This wall parts the chamber bay from the pump bay in a benchtop instrument and carries the power parts. x is from the centreline, z from the bench.

The floor's top is at z 23.5; M4 screws come up through it at x ±60, 12 behind the wall's front face. The deck's kerb lies against that face up to z 306, with M4 screws at x −60 and 100, z 297. Side panels stand 287 apart, but their bottom flanges reach in to x ±123.

On the front: a relay board on M3 posts at x −121 and 5, z 84 and 166, plus x −45, z 122; a power supply with M3 threads at x 80, z 97.5 and 152.5. On the back: a valve, M4 at x −22 and 52, z 247. A 19 mm hose passes at x 0, z 247, and cables in a 25 mm grommet at x 0, z 50. A rear fan must move air through both bays. We build 400 a year.

One sheet of 1.5 mm steel does this with one bend: an upright wall and a 22 mm foot that the floor's screws pull down. It is laser cut and powder-coated.

The foot is 240 mm wide, to pass between the side panels' flanges. Above z 29.5 the wall widens to 280 mm, which closes off the bay and leaves 3.5 mm to each side panel. It rises to z 306, level with the kerb, so the screws at z 297 tie the deck to the floor.

Air passes through twelve slots, 80 x 7 mm, in four groups of three below and above the electrical parts. Together they open about 6,600 mm². The hose has a 23 mm hole, 2 mm clear all round.

The M4 holes take clinch nuts and the relay board's holes take clinched standoffs, since 1.5 mm of sheet holds too little thread. The power supply has its own threads, so it needs only clearance holes.

The wall has an earth stud of its own, because it carries mains parts and its screws give no sure earth: powder coat lies between it and the earthed floor and deck, so a loose mains wire could make it live, and the floor's screw heads with it. The M4 stud is pressed into a 4 mm hole at x 32, z 110, between the relay board and the power supply, and points forward. A 12 mm circle round the hole is masked from the coat on both faces, so that stud and ring lug meet bare steel. We ask the wiring's designer for a green-and-yellow lead, 160 mm long and as heavy as the mains leads, from here to the floor's earth stud at x 45, 80 mm in front of the wall. That stud stands 10.5 mm high, which leaves room for a second 1 mm lug under its 5 mm nut.

The part in build123d (millimetres):

```python
"""Bulkhead. Wall between chamber and pump.
y runs back from the cabinet's front, so the wall's front face is at y 410."""

from build123d import *

WIDTH = 290
DEPTH = 640
SHEET = 1.5
OUTER, INNER = WIDTH / 2, WIDTH / 2 - SHEET
FOOT_H = 22
SOLE = FOOT_H + SHEET
CHIN = 63
DECK = 286
CHIN_Y = CHIN - SOLE
WALL_Y = 410
BACK_Y = DEPTH - SHEET
FLANGE = 22
DECK_FOLD, KERB_Z, KERB_SCREW_Z = 28, DECK + 20, DECK + 11  # the kerb behind the hood's lip turns spills off to the sides
SIDE_SCREWS, SIDE_SCREW_Z, HOOD_SCREW = (119, 299), 274, (444, 298)
CLEAR = {2: 2.4, 3: 3.4, 4: 4.5, 5: 5.5, 6: 6.6}
CLINCH = {3: (4.2, 6.3, 1.5), 4: (5.4, 7.9, 2), 5: (6.4, 8.7, 2)}  # hole, body, height
AXIS_Y = 213
SEAT_Z = 168
PORT_Z = 79
BRACKET_Z = -79.5
BRACKET_X = 34.5
VACUUM_HOSE_D = 19
VALVE_Z = SEAT_Z + PORT_Z
VALVE_SCREWS = (-22, 52)
RELAY_AT = (-58, 125)
RELAY_POSTS = [(x, y) for x in (-63, 63) for y in (-41, 41)] + [(13, -3)]
SUPPLY_AT, SUPPLY_SCREWS, GROMMET_AT, GROMMET_D = (80, 125), (-27.5, 27.5), (0, 50), 25
UP, DOWN, FRONT, BACK, LEFT, RIGHT = (0, 0, 1), (0, 0, -1), (0, -1, 0), (0, 1, 0), (-1, 0, 0), (1, 0, 0)


def at(x, y, z, way=UP):
    """A place whose z points that way."""
    return Location(Plane((x, y, z), (0, 1, 0) if way[0] else (1, 0, 0), way))


AXIS = Pos(0, AXIS_Y, SEAT_Z)
FIXINGS = [
    *[("Chassis", "Console", at(x, CHIN_Y + 13, FOOT_H, DOWN)) for x in (-60, 60)],
    *[("Chassis", "Bulkhead", at(x, WALL_Y + 12, FOOT_H, DOWN)) for x in (-60, 60)],
    *[("Console", "Bulkhead", at(x, WALL_Y - SHEET, KERB_SCREW_Z, FRONT)) for x in (-60, 100)],
    *[("Vacuum valve", "Bulkhead", at(x, WALL_Y + 2 * SHEET, VALVE_Z, BACK)) for x in VALVE_SCREWS],
    *[("Chassis", "Hood", at(x, DEPTH, HOOD_SCREW[1], BACK)) for x in (-90, 90)],
]
for side, s in (("Left side", -1), ("Right side", 1)):
    FIXINGS += [("Chassis", side, at(s * 133, y, FOOT_H, DOWN)) for y in (110, 500)]
    FIXINGS += [("Chassis", side, at(s * 133, DEPTH, z, BACK)) for z in (70, 270)]
    FIXINGS += [(side, "Console", at(s * OUTER, y, SIDE_SCREW_Z, (s, 0, 0))) for y in SIDE_SCREWS]
    FIXINGS += [(side, "Hood", at(s * OUTER, *HOOD_SCREW, (s, 0, 0)))]
EARTHS = [("Chassis", at(-45, BACK_Y, 60, FRONT)), ("Chassis", at(-15, BACK_Y, 60, FRONT)), ("Chassis", at(45, 330, SOLE)),
          ("Motor bracket", AXIS * at(BRACKET_X, 0, BRACKET_Z + 14, RIGHT) * Rot(Z=-90)), ("Console", at(INNER - SHEET, 385, DECK - DECK_FOLD / 2, LEFT)),
          ("Bulkhead", at(32, WALL_Y, 110, FRONT))]  # mask a 12 mm circle round this one from the coat, on both faces


def block(xs, ys, zs):
    """A box between two x, two y and two z."""
    return Solid.make_box(*(abs(b - a) for a, b in (xs, ys, zs)), Plane([min(v) for v in (xs, ys, zs)]))


def folded(plane, corners, start, end, t=SHEET):
    """Sheet folded through these corners of one face, the metal on their left, from start to end along the plane's normal."""
    points = [Vector(p) for p in corners]
    left = [Vector(a.Y - b.Y, b.X - a.X).normalized() for a, b in zip(points, points[1:])]
    pairs = list(zip(left[:1] + left, left + left[-1:]))
    behind = [p + (m + n) * t / (1 + m.dot(n)) for p, (m, n) in zip(points, pairs)]
    with BuildPart() as sheet:
        with BuildSketch(plane.offset(start)) as section:
            Polygon(*points, *behind[::-1], align=None)
            for p, q, (m, n) in list(zip(points, behind, pairs))[1:-1]:
                for corner, radius in zip((p, q) if m.cross(n).Z > 0 else (q, p), (2 * t, t)):
                    fillet(section.vertices().sort_by_distance(corner)[0], radius)
        extrude(amount=end - start, dir=plane.z_dir)
    return sheet.part


def punch(d, places, reach=8):
    """Cuts round holes through the sheet at these places."""
    if places:
        with Locations(*places):
            Cylinder(d / 2, reach, mode=Mode.SUBTRACT)


def fixing_holes(name):
    punch(CLEAR[4], [place for outer, _, place in FIXINGS if outer == name])
    punch(CLINCH[4][0], [place for _, inner, place in FIXINGS if inner == name])
    punch(4, [place for piece, place in EARTHS if piece == name])


with BuildPart() as bulkhead:
    add(folded(Plane.YZ, [(WALL_Y, KERB_Z), (WALL_Y, SOLE), (WALL_Y + FLANGE, SOLE)], -120, 120))
    add(block((-140, 140), (WALL_Y, WALL_Y + SHEET), (SOLE + 6, KERB_Z)))
    with BuildSketch(Plane.XZ.offset(-WALL_Y)):
        with Locations((-80, 52), (80, 52), (-80, 205), (90, 205)), GridLocations(0, 12, 1, 3):
            SlotOverall(80, 7)
        with Locations(GROMMET_AT):
            Circle(GROMMET_D / 2)
        with Locations((0, VALVE_Z)):
            Circle(VACUUM_HOSE_D / 2 + 2)
        with Locations(RELAY_AT), Locations(*RELAY_POSTS):
            Circle(CLINCH[3][0] / 2)
        with Locations(SUPPLY_AT), Locations(*[(0, z) for z in SUPPLY_SCREWS]):
            Circle(CLEAR[3] / 2)
    extrude(amount=-SHEET, mode=Mode.SUBTRACT)
    fixing_holes("Bulkhead")

result = bulkhead.part
```
